At the foot of a welding gun's cylinder rod a block must join rod, electrode, current and cooling water, and travel with them. Measured down from the rod's end: an M12 stud reaches to 22 mm, with a 6 mm jam nut above the block; a copper shunt 40 mm wide is held by two M8 × 25 screws 20 mm apart at 22 mm, through 12 mm of copper, on a face 35 mm behind the rod's axis. The electrode's shoulder bears at 78 mm, and its 16 mm spigot, 17.5 mm long, is soldered in. A water tube with an M10×1 collar hangs from 44 to 50 mm; M10×1 hose elbows feed it at 40 mm and drain round it at 55 mm, from opposite sides. The thrust is 5 kN and the current 4.1 kA rms. 600 a year.

Nearly all the work on this part is holes, six of them threaded, so I choose free-cutting brass. It conducts less well than copper, but the path is short and water runs through it, and it solders easily.

A piece of flat bar, 60 × 45 × 70 mm, is sawn off and drilled and tapped from its faces. It starts 8 mm under the rod's end, which leaves room for the jam nut and 14 mm of stud in the thread. Its 45 mm width gives the 40 mm shunt a full seat.

The electrode's seat is bored 16 mm wide and 18 mm deep from below, and the underside takes the thrust. An M10×1 thread goes on above it for the tube's collar. The collar parts the water: the feed enters over it and the return leaves under it, each through a 5 mm way.

About 3 mm of brass is left between the stud's hole and the water.

CAD program (CadQuery, mm):

```python
"""Electrode holder. z = 0 is its top, 8 mm under the rod's end, on the rod's axis; only ROD_END and HOLDER_TOP are measured from the cylinder's top."""

import math
import cadquery as cq

PITCH = {3: 0.5, 4: 0.7, 5: 0.8, 6: 1, 8: 1.25, 10: 1.5, 12: 1.75, 16: 2}
TAP_DRILL = {3: 2.5, 4: 3.3, 5: 4.2, 6: 5, 8: 6.8, 10: 8.5, 12: 10.2, 16: 14}

ROD_END = -337
HOLDER_BLOCK = (60, 45, 70)
HOLDER_BACK = -35
HOLDER_TOP = -345
ROD_STUD = (12, 22)
SHUNT_T = 12
SHUNT_BOLTS = (8, 25)
ELBOW_THREAD = (10, 1, 8)
UPPER_SPIGOT = (16, 18)


def cutter(points, at):
    return cq.Workplane("XZ").polyline(points).close().revolve(360, (0, 0, 0), (0, 1, 0)).val().moved(cq.Location(at))


def drill(at, d, depth):
    """A hole down the -z of at; it ends in the drill's point."""
    return cutter([(0, 0), (d / 2, 0), (d / 2, -depth), (0, -depth - 0.3 * d)], at)


def tap(at, size, length, pitch=None, depth=None):
    core = size - pitch if pitch else TAP_DRILL[size]
    pitch = pitch or PITCH[size]
    depth = depth or math.ceil(length + 2 * pitch)
    return cutter([(0, 0), (size / 2, 0), (size / 2, -length), (core / 2, -length), (core / 2, -depth), (0, -depth - 0.3 * core)], at)


def water_port(at, length=ELBOW_THREAD[2] + 2, depth=None):
    return tap(at, ELBOW_THREAD[0], length, ELBOW_THREAD[1], depth)


HOLDER_FEED = cq.Plane((0, -HOLDER_BLOCK[1] / 2, -32), (1, 0, 0), (0, -1, 0))
HOLDER_RETURN = cq.Plane((0, HOLDER_BLOCK[1] / 2, -47), (1, 0, 0), (0, 1, 0))
SPIGOT_END = cq.Plane((0, 0, UPPER_SPIGOT[1] - HOLDER_BLOCK[2]), (1, 0, 0), (0, 0, -1))

result = (
    cq.Workplane("XY")
    .box(*HOLDER_BLOCK, centered=False)
    .translate((HOLDER_BACK, -HOLDER_BLOCK[1] / 2, -HOLDER_BLOCK[2]))
)

# Rod stud
result = result.cut(tap(cq.Plane.XY(), ROD_STUD[0], ROD_STUD[1] + HOLDER_TOP - ROD_END + 3))

# Seat of the upper spigot and the thread above it
spigot = cq.Workplane("XY", origin=(0, 0, -HOLDER_BLOCK[2])).circle(UPPER_SPIGOT[0] / 2).extrude(UPPER_SPIGOT[1])
result = result.cut(spigot).cut(water_port(SPIGOT_END, 18, depth=22))

# Water feed and return
for at in (HOLDER_FEED, HOLDER_RETURN):
    result = result.cut(water_port(at)).cut(drill(at, 5, HOLDER_BLOCK[1] / 2))

# Shunt bolts
size, bolt_length = SHUNT_BOLTS
for y in (-10, 10):
    at = cq.Plane((HOLDER_BACK, y, -14), (0, 0, 1), (-1, 0, 0))
    result = result.cut(tap(at, size, math.ceil(bolt_length - SHUNT_T + 1.5 * PITCH[size])))
```
